- The part that the hand holds on the crank of a fluting machine. It spins on its spindle as the crank goes round.
- Datum: the crank's outer face.
- Spindle: 9 mm across, with a collar 14 mm across and 3 mm thick against the crank, and a 0.4 mm cone at 45° in the corner between the two. A 12 mm washer closes the end, 81.6 mm from the datum.
- Table top: 31 mm below the spindle's axis at the lowest point. The machine is clamped at the table's edge, which lies 20 mm short of the datum, so the grip swings outside the table.
- Load: 200 N at worst.
- The crank is fastened to a roller at 150 °C and gets warm; hands are damp.
- 3,000 a year.

A warm crank and a bare hand call for wood. The grip is walnut with its grain along the axis, turned from a dowel, drilled and varnished against damp.

It is 81 mm long, which leaves 0.6 mm of end play before the washer. The bore's mouth, at the bottom of the recess, is countersunk 0.5 mm at 45°, because a sharp mouth would ride up on the spindle's 0.4 mm cone and could leave as little as 0.2 mm. The countersink clears the cone by 0.1 mm even when the bore lies against one side of the spindle. The bore is 9.5 mm on the 9 mm spindle, so the wood can swell a little and still turn. Over 78 mm of bore, 200 N presses with only 0.3 MPa, and no bush is needed.

A recess, 15 mm across and 3 mm deep, takes in the spindle's collar, so the hand never touches it and the wood runs up to the crank.

The outside is a pear: a 21 mm flare at the crank keeps the hand off the iron, a waist of about 16.5 mm takes the first finger, and the 25 mm swell fills the palm. At its lowest the swell is only 18 mm above the level of the table top, too little for the fingers round it. They pass freely because the grip swings outside the table's edge, so the machine must be clamped there before it is cranked.

The model, in FreeCAD:

```python
"""Grip."""

import math

import FreeCAD as App
import Part
from FreeCAD import Vector

GRIP_L = 81
GRIP_BORE = 9.5
BORE_MOUTH = 0.5  # countersink that clears the cone at the spindle's collar
SPINDLE_COLLAR, RECESS_D = (14, 3), 15  # the collar lies in a recess of the grip


def outline(*corners):
    """A face through corners (u, v), or (u, v, radius) where they are rounded.

    The last corner is sharp.
    """
    points = [Vector(corner[0], 0, corner[1]) for corner in corners]
    edges = []
    last = points[-1]
    for i, (u, v, *radius) in enumerate(corners):
        point = points[i]
        if radius:
            r = radius[0]
            before = (points[i - 1] - point).normalize()
            after = (points[i + 1] - point).normalize()
            inward = (before + after).normalize()
            half = before.getAngle(after) / 2
            start = point + before * (r / math.tan(half))
            middle = point + inward * (r / math.sin(half) - r)
            end = point + after * (r / math.tan(half))
            edges.append(Part.LineSegment(last, start).toShape())
            edges.append(Part.Arc(start, middle, end).toShape())
            last = end
        else:
            edges.append(Part.LineSegment(last, point).toShape())
            last = point
    return Part.Face(Part.Wire(edges))


def turned(*corners):
    """A round piece about z, from its half section (radius, z)."""
    return outline(*corners).revolve(Vector(0, 0, 0), Vector(0, 0, 1), 360)


GRIP_SIDE = [(10.5, 0), (10.5, 3.5, 3), (8, 9, 10), (8.5, 22, 60), (13.5, 54, 90), (11, 73, 22), (6, GRIP_L)]

deep = SPINDLE_COLLAR[1]

result = turned(
    (GRIP_BORE / 2, deep + BORE_MOUTH),
    (GRIP_BORE / 2 + BORE_MOUTH, deep),
    (RECESS_D / 2, deep),
    (RECESS_D / 2, 0),
    *GRIP_SIDE,
    (GRIP_BORE / 2, GRIP_L),
)
Part.show(result)
```
